- Job: joins a wheel's steering post to the slewing ring that turns it, on a 745 kg indoor robot.
- Datum: the steering axis and the ring's flat underside.
- Above: the ring is 160 mm across with a 40 mm bore. It has eight M8 threads, 10 mm deep, on a 130 mm circle, the first 22.5° from the wheel's direction.
- Below: a post tube, 60 mm outside and 48 mm inside, on the axis. Four upright ribs, 8 mm thick, stand at 0°, 90°, 180° and 270° and run out to radius 76 mm.
- Two cables, 9 and 6 mm, pass down the middle.
- Loads: 3.7 kN upward at 100 mm from the axis; 2.2 kN along the floor, 354 mm below the datum; 390 N m of steering torque.
- Dust and wet floors.
- 400 a year.

The part has to spread a bending load from a narrow tube to a wide screw circle. The two floor loads give 370 and 779 N m, or 1,149 N m when a sideways push puts them in one plane. The worst screw then sees 4 × 1,149 / (8 × 0.130) = 4.4 kN, which a tightened M8 holds without the joint opening.

A flat ring does this, laser-cut from S235 so that it welds to the tube and ribs, then powder coated with the post. Its top face and the seats of the screw heads are masked, since paint there would creep and slacken screws that clamp only 6 mm. It is 152 mm across, so the ribs end flush with its edge and support it all the way out. The 40 mm bore continues the ring's cable way and leaves the tube's whole wall standing on metal.

At 6 mm thick, it lets a 16 mm screw use all 10 mm of thread. The eight 9 mm holes fall between the ribs, with about 14 mm from screw head to rib for the key.

The part in OpenSCAD (millimetres):

```openscad
// Post flange. Its underside, on the tube and ribs, is z = 0; the brief's datum,
// the ring's underside, is z = 6. The wheel lies toward +x.

$fn = 192;

CLEAR_8 = 9;
SLEW_RING = [160, 354, 364];
POST_PCD = 130;
POST_Z = [252, 262, 348];
eps = 0.01;

module circle_of(pcd, count, start = 0) {
    for (k = [0 : count - 1])
        rotate([0, 0, start + k * 360 / count])
            translate([pcd / 2, 0, 0])
                children();
}

module bore(d, start, end) {
    translate([0, 0, start - eps])
        cylinder(d = d, h = end - start + 2 * eps);
}

module sleeve(outer, inner, z0, z1) {
    difference() {
        translate([0, 0, z0])
            cylinder(d = outer, h = z1 - z0);
        bore(inner, z0, z1);
    }
}

difference() {
    sleeve(152, 40, 0, SLEW_RING[1] - POST_Z[2]);
    circle_of(POST_PCD, 8, 22.5)
        bore(CLEAR_8, 0, 10);
}
```
